We need 960 a year of the part on which a drone's folding blade turns. It stands between two aluminium clamps and keeps them apart.

Datum: the lower clamp's face. The upper clamp's face must stop 17.85 mm above it, however hard the screw is tightened. In this gap lie the blade's root, 15 mm thick, a thrust washer of 1.2 mm on each side of it and a shim of 0.4 mm under the upper clamp; this leaves the blade 0.05 mm of play. Each clamp has a flat-bottomed seat, 14 mm across and 3 mm deep, on the pivot's axis. An M8 screw runs through with about 15 kN of tension. The blade's root has a PTFE-lined bush of 14 mm bore, 15 mm long. O-rings above and below it rub on the same surface.

At full speed the blade pulls with 5.4 kN, and each end of the part presses on its clamp with up to 8 kN. Rain and ash get at the joint.

It is journal and distance piece in one, so both diameter and length must be exact. I turn it from stainless 420 with grinding stock, harden it, and grind it outside and to length. The hard, smooth surface spares the bush's lining and the O-rings, and it resists rain.

Length is the gap plus both seats: 17.85 + 3 + 3 = 23.85 mm. The clamps then seat on its ends, and the screw's tension can't squeeze the blade.

The outside is 13.97 mm, a close running fit in the bush and a sliding fit in the seats. The bush sees 5,400 / (14 x 15) = 26 MPa on average. The bore is 8.4 mm for the M8 screw and leaves a wall of 2.8 mm. That section, 98 mm², takes 8 kN of shear with 82 MPa. Chamfers of 0.3 mm lead the ends into their seats.

The part in build123d (millimetres):

```python
"""Pivot sleeve. Its lower end is on z = 0, the floor of the lower clamp's seat, 3 mm below that clamp's face."""

from build123d import *

BELL_TOP = 100
CLAMP_BOSS = 15
ROOT_THICK = 15
PIVOT_FIT = 13.97
PIVOT_BORE = 8.4
PIVOT_SINK = 3
PIVOT_PLAY = 0.05
SHIM = 1.2
PIVOT_SHIM = 0.4
BLADE_Z = BELL_TOP + CLAMP_BOSS + SHIM + ROOT_THICK / 2
TOP_CLAMP_Z = BLADE_Z + ROOT_THICK / 2 + SHIM + PIVOT_SHIM + PIVOT_PLAY


def turned(profile):
    """A body about z, from (radius, z) points."""
    with BuildPart() as body:
        with BuildSketch(Plane.XZ):
            Polygon(*profile, align=None)
        revolve(axis=Axis.Z)
    return body.part


def ring_profile(outer, bore, z0, z1, edge=0):
    a, b = bore / 2, outer / 2
    if not edge:
        return [(a, z0), (b, z0), (b, z1), (a, z1)]
    return [(a + edge, z0), (b - edge, z0), (b, z0 + edge), (b, z1 - edge), (b - edge, z1), (a + edge, z1), (a, z1 - edge), (a, z0 + edge)]


PIVOT_LENGTH = TOP_CLAMP_Z - BELL_TOP - CLAMP_BOSS + 2 * PIVOT_SINK
outer = PIVOT_FIT
bore = PIVOT_BORE
z0 = 0
z1 = PIVOT_LENGTH
edge = 0.3

result = turned(ring_profile(outer, bore, z0, z1, edge))
```
